- Lower half of a vertical plate that carries a comb of wafers. The whole plate is raised 6 mm to pick them up.
- Datum: centreline y 0; lower lift blocks' centre z 0.
- Behind: four 12 mm guide blocks at y -37 and 37, z 0 and 126, each with M3 threads 20 x 15 mm apart.
- In front: two 9 mm ball rails at y -55 and 55, screwed every 20 mm, for the comb's own 120 mm slide. They run on across the joint with the upper half at z 174.
- The comb's stop nose, 13 mm wide, comes to rest at z 156.
- On the edge at y -78, the right one seen from the front: a lifting link's M5 stud at z 31.5, which pushes up 40 N at y -96.5; a latch block with M3 screws at z 147.5 and 157.5.
- In front, pivots for a rocker (y -24, z 19) and a pawl (y 24, z 26), and a 4 mm rest pin (y -36, z 5.3).
- The floor is at z -30 with the plate raised.
- 20 a year.

Two sets of guides meet on this piece, so it is a flat plate with a machined face on either side: 6061, 15 mm thick, 156 wide and 196.5 high. It ends 22.5 mm below the lower blocks' centre, which leaves 1.5 mm over the floor when lowered.

The block screws go in from the front, with their heads sunk 4 mm. The front rails lie just outside them, so the heads stay reachable beside the rails.

The link pushes at one edge: 40 N x 96.5 mm is 3.9 Nm, which the blocks, 126 mm apart, take with about 31 N a pair.

The stop nose runs in a 16 mm slot, open toward the joint, with a wider pocket behind it that leaves a 3 mm web. At the joint, two 4 mm dowels line up the rail faces, and M4 threads take splice plates. Link, latch block and both pivots get blind threads, and the rest pin a pressed hole.

The part in build123d (millimetres):

```python
"""Lower upright.

The solid's origin lies on the front face, on the centreline at the joint: its z 0 is the brief's z 174, and x runs to the rear.
The constants are places in the whole machine's layout, where the brief's z 0 is z 96.
"""

import math
from typing import NamedTuple
from build123d import *

X, Y, Z = Vector(1, 0, 0), Vector(0, 1, 0), Vector(0, 0, 1)
NEAR, FAR = -1, 1  # the operator stands on the near side
SIDES = (NEAR, FAR)
HANGING = (Align.CENTER, Align.CENTER, Align.MAX)
THREAD_PITCH = {2.5: 0.45, 3: 0.5, 4: 0.7, 5: 0.8, 6: 1, 8: 1.25, 10: 1}  # M10 is fine
TAP_DRILL = {2.5: 2.05, 3: 2.5, 4: 3.3, 5: 4.2, 6: 5, 8: 6.8, 10: 9}
CLEARANCE_DRILL = {2.5: 2.9, 3: 3.4, 4: 4.5, 5: 5.5, 6: 6.6, 8: 9}
COUNTERBORE = {3: 6, 4: 7.5, 5: 9, 6: 11, 8: 15}
CAP, BUTTON, COUNTERSUNK, HEXAGON, SHOULDER = "ISO4762", "ISO7380", "ISO10642", "ISO4017", "low-head shoulder screw"
HEADS = {  # diameter, height, key
    CAP: {3: (5.5, 3, 2.5), 4: (7, 4, 3), 5: (8.5, 5, 4), 6: (10, 6, 5), 8: (13, 8, 6)},
    BUTTON: {2.5: (4.7, 1.4, 1.5), 4: (7.6, 2.2, 2.5), 5: (9.5, 2.75, 3), 6: (10.5, 3.3, 4), 8: (14, 4.4, 5)},
    COUNTERSUNK: {3: (6.72, 1.86, 2)},
    HEXAGON: {4: (8.1, 2.8, 7)},
    SHOULDER: {5: (10, 3, 3)},
}
SHOULDER_L = 6
HEAD_UNDER = 0.2  # of a sunk head, below the face


class Dowel(NamedTuple):
    """An ISO 2338 pin: half of it is pressed into one piece, and the other piece slips on with this play."""

    d: float
    length: float
    play: float


DOWEL = Dowel(4, 16, 0.02)
DOWEL_FIT, DOWEL_ROOM = 0.02, 1
SEAM_DOWEL_Y = 46
SLOT_PITCH = 10


class Guide(NamedTuple):
    """A miniature ball rail with its block, at catalogue sizes."""

    width: float
    rail_h: float
    sink: float
    pitch: float
    holes: int
    length: float
    height: float
    block_w: float
    block_l: float
    body_l: float
    block_gap: float
    across: float
    along: float
    thread: float


LIFT_GUIDE = Guide(12, 8, 4.5, 25, 7, 170, 13, 27, 34.7, 21.7, 3, 20, 15, 3.5)  # MGN12C
BATCH_GUIDE = Guide(9, 6.5, 3.5, 20, 16, 315, 10, 20, 28.9, 18.9, 2, 15, 10, 3)  # MGN9C
CARRIAGE_X = (524, 791)
COLUMN_X = (779, CARRIAGE_X[1])
STUD_X = 756
STUD_Z = 127.5
LINK_M = 5
STUD_THREAD = 10
UPRIGHT_X, UPRIGHT_HALF, UPRIGHT_Z, SEAM_Z = (751, 766), 78, (73.5, 402), 270
LIFT_RAIL_Y = 37
LIFT_BLOCK_Z = (96, 222)
BATCH_RAIL_Y = 55
BATCH_RAIL_Z = 231
BATCH_RISE = 120  # from stop to stop; each notch block is set with the comb on its stop
SPLICE_T = 8
SPLICE_Y = 51
SPLICE_PITCH = (30, 20)
NOSE_Z = (252, 272)
NOSE_SLOT_W, NOSE_SLOT_WEB = 16, 3
SLOT_RELIEF, SLOT_RELIEF_DEPTH = 11, UPRIGHT_X[1] - UPRIGHT_X[0] - NOSE_SLOT_WEB  # the pocket behind the slot
SLOT_RELIEF_WALL = 3  # between that pocket and the upper half's top edge; in this half it runs out at the joint
NOTCH_BLOCK_T = 8
SIDE_HOLE_Z = [243.5 + SLOT_PITCH * k for k in range(9)]
PAIR_DROP = SLOT_PITCH
ROCKER_Y = 24
ROCKER_Z = 115
ROCKER_REACH = 12
ROCKER_W = 12
ROCKER_SLOPE = PAIR_DROP / 2 / ROCKER_REACH
ROCKER_TILT, ROCKER_SLANT = math.degrees(math.atan(ROCKER_SLOPE)), math.hypot(1, ROCKER_SLOPE)
ROCKER_PIN_RISE = PAIR_DROP / 2 + ROCKER_SLANT * (ROCKER_W + DOWEL.d) / 2
PAWL_Y = 24
PAWL_Z = 122


def about(middle, size):
    return middle - size / 2, middle + size / 2


def span(ends):
    return abs(ends[1] - ends[0])


def facing(point, way, across=None):
    """A place whose z points along way, and whose x along across."""
    return Plane(origin=point, z_dir=way, x_dir=across).location


def seats(points, way):
    return [facing(point, way) for point in points]


class Screws(NamedTuple):
    """Like screws: grip is what they pass through, sink the depth of their counterbores."""

    standard: str
    d: float
    length: float
    grip: float
    sink: float
    places: list


def sunk(d, length, thickness, mouths):
    """Cap screws through a piece of this thickness, their heads just under its face."""
    sink = HEADS[CAP][d][1] + HEAD_UNDER
    return Screws(CAP, d, length, round(thickness - sink, 2), sink, [at * Pos(Z=-sink) for at in mouths])


LIFT_BLOCKS_AT = [facing((COLUMN_X[0], side * LIFT_RAIL_Y, z), -X, Z) for side in SIDES for z in LIFT_BLOCK_Z]
BATCH_RAILS_AT = [facing((UPRIGHT_X[0], side * BATCH_RAIL_Y, BATCH_RAIL_Z), -X, Z) for side in SIDES]
STUD_AT = facing((STUD_X, -UPRIGHT_HALF, STUD_Z), -Y, X)
UPRIGHT_AT = Pos(UPRIGHT_X[0], 0, SEAM_Z)
SPLICES_AT = [facing((UPRIGHT_X[1], side * SPLICE_Y, SEAM_Z), X, Y) for side in SIDES]
ROCKER_AT = facing((UPRIGHT_X[0] - SHOULDER_L / 2, -ROCKER_Y, ROCKER_Z), X, -Y) * Rot(Z=-ROCKER_TILT)
SEAM_DOWELS_AT = seats([(sum(UPRIGHT_X) / 2, side * SEAM_DOWEL_Y, SEAM_Z) for side in SIDES], Z)
REST_PIN_AT = facing((UPRIGHT_X[0], -ROCKER_Y - ROCKER_REACH, ROCKER_Z - ROCKER_PIN_RISE), -X)


def rail_steps(guide):
    return [guide.pitch * (k - (guide.holes - 1) / 2) for k in range(guide.holes)]


def rail_seats(guide, rails):
    return [at * Pos(step, 0, guide.rail_h - guide.sink) for at in rails for step in rail_steps(guide)]


def block_holes(guide):
    return [(a * guide.along / 2, b * guide.across / 2, guide.height) for a in SIDES for b in SIDES]


def block_screws(guide, blocks, length, grip, sink):
    return Screws(CAP, 3, length, grip, sink, [at * Pos(x, y, z + grip) for at in blocks for x, y, z in block_holes(guide)])


LIFT_BLOCK_SCREWS = block_screws(LIFT_GUIDE, LIFT_BLOCKS_AT, 14, 11, 4)
BATCH_RAIL_SCREWS = Screws(CAP, 3, 8, BATCH_GUIDE.rail_h - BATCH_GUIDE.sink, 0, rail_seats(BATCH_GUIDE, BATCH_RAILS_AT))
SPLICE_SCREWS = sunk(4, 12, SPLICE_T, [at * Pos(a * SPLICE_PITCH[0] / 2, b * SPLICE_PITCH[1] / 2, SPLICE_T) for at in SPLICES_AT for a in SIDES for b in SIDES])
SIDE_HOLES = sunk(3, 10, NOTCH_BLOCK_T, seats([(sum(UPRIGHT_X) / 2, -UPRIGHT_HALF - NOTCH_BLOCK_T, z) for z in SIDE_HOLE_Z], -Y))
STUD_HOLE = Screws("stud", LINK_M, STUD_THREAD, 0, 0, [STUD_AT])
ROCKER_SCREW = Screws(SHOULDER, 5, 14, SHOULDER_L, 0, [ROCKER_AT * facing((0, 0, -SHOULDER_L / 2), -Z)])
PAWL_SCREW = ROCKER_SCREW._replace(places=[facing((UPRIGHT_X[0] - SHOULDER_L, PAWL_Y, PAWL_Z), -X)])


def end_view(at, x):
    """The datum plane at x, sketched in the layout's y and z."""
    return Plane(at.inverse() * Plane.YZ.offset(x).location)


def block(at, xs, ys, zs, mode=Mode.ADD):
    with Locations(at.inverse() * Pos(sum(xs) / 2, sum(ys) / 2, sum(zs) / 2)):
        Box(span(xs), span(ys), span(zs), mode=mode)


def upright_slot(u, vs, width):
    with Locations((u, sum(vs) / 2)):
        SlotOverall(span(vs), width, rotation=90)


def drill(at, places, d, start, end):
    """Holes from start to end below each of the places."""
    with Locations(*[at.inverse() * place * Pos(Z=-start) for place in places]):
        Cylinder(d / 2, end - start, align=HANGING, mode=Mode.SUBTRACT)


def countersinks(at, screws):
    head_d, head_h, _ = HEADS[COUNTERSUNK][screws.d]
    with Locations(*[at.inverse() * place for place in screws.places]):
        Cone(screws.d / 2, head_d / 2, head_h, align=HANGING, mode=Mode.SUBTRACT)


def clearance_holes(at, screws):
    drill(at, screws.places, CLEARANCE_DRILL[screws.d], 0, screws.grip)
    if screws.sink:
        drill(at, screws.places, COUNTERBORE[screws.d], -screws.sink, 0)
    if screws.standard == COUNTERSUNK:
        countersinks(at, screws)


def thread_depth(screws):
    """The thread runs a pitch and a half past the screw's tip, to the next half millimetre."""
    return math.ceil(2 * (screws.length - screws.grip + 1.5 * THREAD_PITCH[screws.d])) / 2


def tapped_holes(at, screws, through=0):
    end = screws.grip + (through or thread_depth(screws))
    drill(at, screws.places, screws.d, screws.grip, end)
    if not through:
        drill(at, screws.places, TAP_DRILL[screws.d], end, end + 2 * THREAD_PITCH[screws.d])


def dowel_holes(at, places, dowel=DOWEL):
    """Blind holes on either side of a joint face: a press fit below it, a slip fit above."""
    depth = dowel.length / 2 + DOWEL_ROOM
    drill(at, places, dowel.d - DOWEL_FIT, 0, depth)
    drill(at, places, dowel.d + dowel.play, -depth, 0)


def upright_half(zs):
    at = UPRIGHT_AT
    block(at, UPRIGHT_X, about(0, 2 * UPRIGHT_HALF), zs)
    for wider, top, depth in ((0, NOSE_Z[1] + BATCH_RISE, span(UPRIGHT_X)), (SLOT_RELIEF, UPRIGHT_Z[1] - SLOT_RELIEF_WALL, SLOT_RELIEF_DEPTH)):
        with BuildSketch(end_view(at, UPRIGHT_X[1])) as slot:
            upright_slot(0, (NOSE_Z[0] - wider, top), NOSE_SLOT_W + 2 * wider)
        extrude(slot.sketch, -depth, mode=Mode.SUBTRACT)
    dowel_holes(at, SEAM_DOWELS_AT)
    for screws in (BATCH_RAIL_SCREWS, SPLICE_SCREWS, SIDE_HOLES):
        tapped_holes(at, screws)


with BuildPart() as plate:
    upright_half((UPRIGHT_Z[0], SEAM_Z))
    clearance_holes(UPRIGHT_AT, LIFT_BLOCK_SCREWS)
    for screws in (STUD_HOLE, ROCKER_SCREW, PAWL_SCREW):
        tapped_holes(UPRIGHT_AT, screws)
    dowel_holes(UPRIGHT_AT, [REST_PIN_AT])

result = plate.part
```
